- Closes the underside of a robot's base against dust and carries a circuit board and a battery. 500 a year.
- Datum: the robot's vertical axis, x rearward. The base's lower rim lies 5 mm above the floor and is 648 × 484 mm: a 190 mm radius about (−117, 0), a 242 mm radius about the axis, and a square rear end at x = 341.
- Three foot pads, 44 mm across, reach the floor at (100, ±216) and (−256, 0). Round each pad the base is solid, level with the rim: 81 mm wide, and from the edge to 31.5 mm inward of the pad's centre.
- The base offers M4 threads at (−200, ±156), (−20, ±228), (240, ±230) and (321, ±132).
- Board: four M3 standoffs, 100 × 120 mm apart, centred at (238, 42). Battery: two at (232, −31) and (232, −105).
- Everything, screw heads included, stays off the floor.
- The base holds 400 V wiring, so the plate is earthed, through its rim screws. The board earths its cable screens through its standoffs.

Only 5 mm lies between rim and floor, and the load is a board and a battery. A flat 2 mm sheet of DC01 does it: its lower face is 3 mm up, and an M4 button head of 2.2 mm still clears the floor by 0.8 mm.

Laser cutting makes the curved outline, the notches and all holes in one pass without tooling. Powder coating protects the steel. It is masked under the heads of the rim screws and under the board's four standoffs: there the steel stays bare, to carry the earth.

The outline stays 1 mm inside the rim all round, so no edge sticks out. At each foot a notch runs out to the edge and passes the pad with 2 mm at the nearest point. The plate thus goes on from below, past the feet. The solid iron round each pad closes the notch and overlaps the plate by 7.5 mm. The screws stand up to 312 mm apart, so flange sealant on the rim and round the feet keeps the dust out.

Eight 4.5 mm holes take the rim screws, and six 3.4 mm holes take the standoffs. Board and battery are thus mounted on the plate at the bench and go in with it.

The model, in CadQuery:

```python
"""Sole plate. z points up from its lower face, which lies 3 mm above the floor."""

import math
import cadquery as cq

CLEARANCE = {3: 3.4, 4: 4.5, 5: 5.5, 6: 6.6, 8: 9, 12: 13.5, 16: 18.5}  # through holes, by thread; all screws take a thread locker that also seals


def polar(r, angle, about=(0, 0)):
    return about[0] + r * math.cos(math.radians(angle)), about[1] + r * math.sin(math.radians(angle))


def ring_of(count, circle, start=0, about=(0, 0)):
    return [polar(circle / 2, start + 360 * k / count, about) for k in range(count)]


BASE_LENGTH = 648
BASE_WIDTH = 484
BASE_FRONT = -307
BASE_REAR, BASE_HALF = BASE_FRONT + BASE_LENGTH, BASE_WIDTH / 2
NOSE_RADIUS = 190
REAR_RADIUS = 12
FOOT_HOLES = [(100, -216), (100, 216), (-256, 0)]  # M16
FOOT_POCKET = 70
POCKET_RADIUS = 12
SHEET = 2
EDGE_INSET = 1
POCKET_INSET = 2
SOLE_SCREWS = [(x, y * side) for x, y in ((-200, 156), (-20, 228), (240, 230), (321, 132)) for side in (-1, 1)]
BOARD_AT = (238, 42)
BOARD_HOLE_SPACING = (100, 120)
BATTERY_AT = (232, -68)
BATTERY_SCREW_SPACING = 74


def foot_pocket(x, y):
    """The pocket's limits x0, x1, y0, y1; it runs out past the edge of the plate."""
    reach, half = 26, FOOT_POCKET / 2
    if y:
        y0, y1 = sorted((y - math.copysign(reach, y), 1.4 * y))
        return x - half, x + half, y0, y1
    return 1.4 * x, x + reach, -half, half


BOARD_HOLES = [
    (BOARD_AT[0] + x * BOARD_HOLE_SPACING[0] / 2, BOARD_AT[1] + y * BOARD_HOLE_SPACING[1] / 2)
    for x in (-1, 1)
    for y in (-1, 1)
]
BATTERY_SCREWS = ring_of(2, BATTERY_SCREW_SPACING, 90, BATTERY_AT)

# The nose and the wide round body, joined by their common tangents
nose = (BASE_FRONT + NOSE_RADIUS, 0)
tangent = math.degrees(math.acos((BASE_HALF - NOSE_RADIUS) / nose[0]))
nose_r = NOSE_RADIUS - EDGE_INSET
half = BASE_HALF - EDGE_INSET
rear = BASE_REAR - EDGE_INSET
corner_r = REAR_RADIUS - EDGE_INSET
corner_x, corner_y = rear - corner_r, half - corner_r

plate = (
    cq.Workplane("XY")
    .moveTo(*polar(nose_r, tangent, nose))
    .threePointArc(polar(nose_r, 180, nose), polar(nose_r, -tangent, nose))
    .lineTo(*polar(half, -tangent))
    .threePointArc(polar(half, -(tangent + 90) / 2), (0, -half))
    .lineTo(corner_x, -half)
    .threePointArc(polar(corner_r, -45, (corner_x, -corner_y)), (rear, -corner_y))
    .lineTo(rear, corner_y)
    .threePointArc(polar(corner_r, 45, (corner_x, corner_y)), (corner_x, half))
    .lineTo(0, half)
    .threePointArc(polar(half, (tangent + 90) / 2), polar(half, tangent))
    .close()
    .pushPoints(SOLE_SCREWS)
    .circle(CLEARANCE[4] / 2)
    .pushPoints(BOARD_HOLES + BATTERY_SCREWS)
    .circle(CLEARANCE[3] / 2)
    .extrude(SHEET)
)

for foot in FOOT_HOLES:
    x0, x1, y0, y1 = foot_pocket(*foot)
    pocket = (
        cq.Workplane("XY")
        .box(x1 - x0 - 2 * POCKET_INSET, y1 - y0 - 2 * POCKET_INSET, SHEET, centered=(True, True, False))
        .edges("|Z")
        .fillet(POCKET_RADIUS - POCKET_INSET)
        .translate(((x0 + x1) / 2, (y0 + y1) / 2, 0))
    )
    plate = plate.cut(pocket)

result = plate
```
